A lift cylinder raises a boom from below, through a pair of lugs. Design one lug that serves on both sides.

Datum is the boom's axis. The boom is a steel tube, 50 mm square, so its underside lies 25 mm below. The pin's axis crosses 54 mm below the datum.

Requirements:
- Pin: 20 mm across, free to turn.
- Between the lugs: a rod end, 25 mm wide, whose round eye is 46 mm across and must turn clear of the boom.
- Force: up to 6.3 kN on the pair, towards the boom's tip and up into the boom, at 19 to 29° to its length.
- Both holes must line up on the finished boom.
- Yard air, damp and gritty.
- 400 lugs a year.

Most of the cylinder's push runs along the boom, so it tries to tip the lug over. With 6.3 × cos 19° / 2 = 3.0 kN at 29 mm above the weld, the foot sees 86 N m. A foot 60 mm long and 8 mm thick takes that at 18 MPa. It also spreads the push along the tube's wall.

From the foot the flanks run straight to a round nose of 18 mm radius, which leaves 8 mm of steel round the pin. The pin presses on the hole with 3.15 kN / (20 × 8) = 20 MPa, so S235 is enough. The 29 mm height lets the rod end's eye turn 6 mm clear of the boom.

The flat shape is laser-cut with its hole small. The pair is reamed to 20 mm in line after welding, because the welds pull.

The part in CadQuery (millimetres):

```python
"""Rod lug, from the pin's axis: the boom lies towards +y, its own axis at y = 54."""

import math
import cadquery as cq

FRAME = (50, 4)
LUG_T = 8
ROD_PIN = (838, -54)
ROD_LUG_R, ROD_LUG_FOOT = 18, 60
PIN_D = 20


def tangent_point(point, centre, r, side):
    """Where a line from the point touches the circle; side is 1 or -1."""
    way = math.atan2(point[1] - centre[1], point[0] - centre[0]) + side * math.acos(r / math.dist(point, centre))
    return (centre[0] + r * math.cos(way), centre[1] + r * math.sin(way))


def lug_outline(r, left, right):
    """A round nose about the origin that runs out tangent to the two corners of its foot."""
    return (
        cq.Workplane("XY")
        .moveTo(*left)
        .lineTo(*right)
        .lineTo(*tangent_point(right, (0, 0), r, 1))
        .threePointArc((0, -r), tangent_point(left, (0, 0), r, -1))
        .close()
    )


rise = -ROD_PIN[1] - FRAME[0] / 2
lug = (
    lug_outline(ROD_LUG_R, (ROD_LUG_FOOT / 2, rise), (-ROD_LUG_FOOT / 2, rise))
    .extrude(LUG_T)
    .faces(">Z")
    .workplane(origin=(0, 0, LUG_T))
    .hole(PIN_D)
)

result = lug
```
